- Lies under the wearer's left foot, inside a size 45 running shoe in place of the insole, and ties the foot to an exoskeleton's ankle.
- Datum: the point on the shoe's bed below the ankle axis; x towards the toes, y to the outside.
- Stirrup: a steel sole below the plate, 90 mm long, from y = -22 to 30, with M4 threads at x = -35, 0 and 35, y = ±14. Its upright, from x = -20 to 20, rises inside the shoe beside the plate's outer edge; the bend at its foot starts at y = 34.7.
- Room in the shoe: x = -64 to 220; at x = 18, y = -48 to 50.
- The ankle's end of travel puts up to 80 N m into the plate, which the front of the foot balances.
- The foot stands directly on it, so nothing may stick up.
- Sweat, flexing and daily walking; one a year.

A laminate would be light, but one plate a year doesn't repay a lay-up. I cut the outline from 6 mm Ti-6Al-4V and mill the taper. Bare 7075-T6 pits in sweat, the more so against the steel stirrup. Anodising would guard it but lets fatigue cracks start sooner, and a 7075 plate has no strength to spare for that, as worked out below.

The critical place is the front pair of screws. The plate is about 80 mm wide there, 62 with the countersinks taken off. Even with the whole 80 N m at that line, the stress is 80,000 / (62 x 6² / 6) = 215 MPa, against a yield of about 880. At 3 mm it would be four times as much, so the full thickness stays over the stirrup.

Walking repeats the load, so fatigue counts for more than yield. From 0 to 215 MPa is 108 each way about a mean of 108, where smooth 7075-T6 bears about 159 x (1 - 108 / 572) = 129. The edges of the holes use up that margin, so in 7075 the plate could crack under daily walking. Even at a sharp notch Ti-6Al-4V bears about 240 x (1 - 108 / 950) = 213, twice the 108. Sweat doesn't pit it, so it stays bare, at about 370 g, 1.6 times the mass in 7075. Bed it on the stirrup in sealant, and its steel screws too, as steel rusts faster against titanium. This stays the weak spot: look at the front pair for cracks every month, and change the plate at the first one.

Ahead of it the bending falls off towards the toes. From x = 50 the top slopes down at 2 degrees, to about 3 mm at the ball of the foot, which saves mass and height. Six countersunk holes keep the screw heads flush with the surface. The outline is a smooth curve from x = -52 to about 182, well inside the shoe, and passes the bend of the stirrup's upright by about 2 mm.

The top rim stands up to 6 mm above the shoe's bed, where the foot reaches past it and would chafe on a square edge. So it has a 1 mm radius all the way round; even the front end, 1.4 mm thick, has room for that. The top bends into its slope over 7 mm, so that the round runs on without a break.

CAD program (build123d, mm):

```python
"""Left foot plate."""

from build123d import *

CLEAR = {3: 3.4, 4: 4.5, 5: 5.5, 6: 6.6}
SINK = {3: 6.72, 4: 8.96, 5: 11.2}  # heads to ISO 10642
FOOT_PLATE_T = 6  # Ti-6Al-4V, left bare
FOOT_TAPER_X, FOOT_TAPER = 50, 2  # ahead of the stirrup the plate thins at this angle, to 3 mm at the ball; it takes the insole's place
FOOT_BEND, FOOT_BEND_R = 3.5, 200  # the top bends into the taper from so far behind its start, so that the rim's round runs on over it
FOOT_RIM_R = 1  # the foot reaches past the top rim
FOOT_PLATE = [(-52, 0), (-38, 28), (0, 32), (55, 37), (120, 43), (162, 32), (182, -4), (160, -42), (116, -47), (55, -45), (0, -43), (-38, -31)]
STIRRUP_SCREWS = [(x, y) for x in (-35, 0, 35) for y in (-14, 14)]


def level(z):
    return Plane.XY.offset(z)


side = "left"

with BuildPart() as plate:
    with BuildSketch():
        with BuildLine():
            Spline(*FOOT_PLATE, periodic=True)
        make_face()
    extrude(amount=2 * FOOT_PLATE_T, dir=(0, 0, 1))
    with BuildSketch(Plane.XZ):  # all that lies over the top, seen from the side
        with BuildLine():
            flat = Line((-100, FOOT_PLATE_T), (FOOT_TAPER_X - FOOT_BEND, FOOT_PLATE_T))
            bend = JernArc(flat @ 1, (1, 0), FOOT_BEND_R, -FOOT_TAPER)
            taper = Line(bend @ 1, bend @ 1 + (bend % 1) * 150)
            Polyline(taper @ 1, (250, 3 * FOOT_PLATE_T), (-100, 3 * FOOT_PLATE_T), flat @ 0)
        make_face()
    extrude(amount=100, both=True, mode=Mode.SUBTRACT)
    fillet(plate.edges().filter_by(GeomType.LINE, reverse=True).filter_by(lambda e: e.center().Z > 1), FOOT_RIM_R)
    with Locations(level(FOOT_PLATE_T)), Locations(*STIRRUP_SCREWS):
        CounterSinkHole(CLEAR[4] / 2, SINK[4] / 2, FOOT_PLATE_T, 90)
    if side == "right":
        mirror(about=Plane.XZ, mode=Mode.REPLACE)

result = plate.part
```
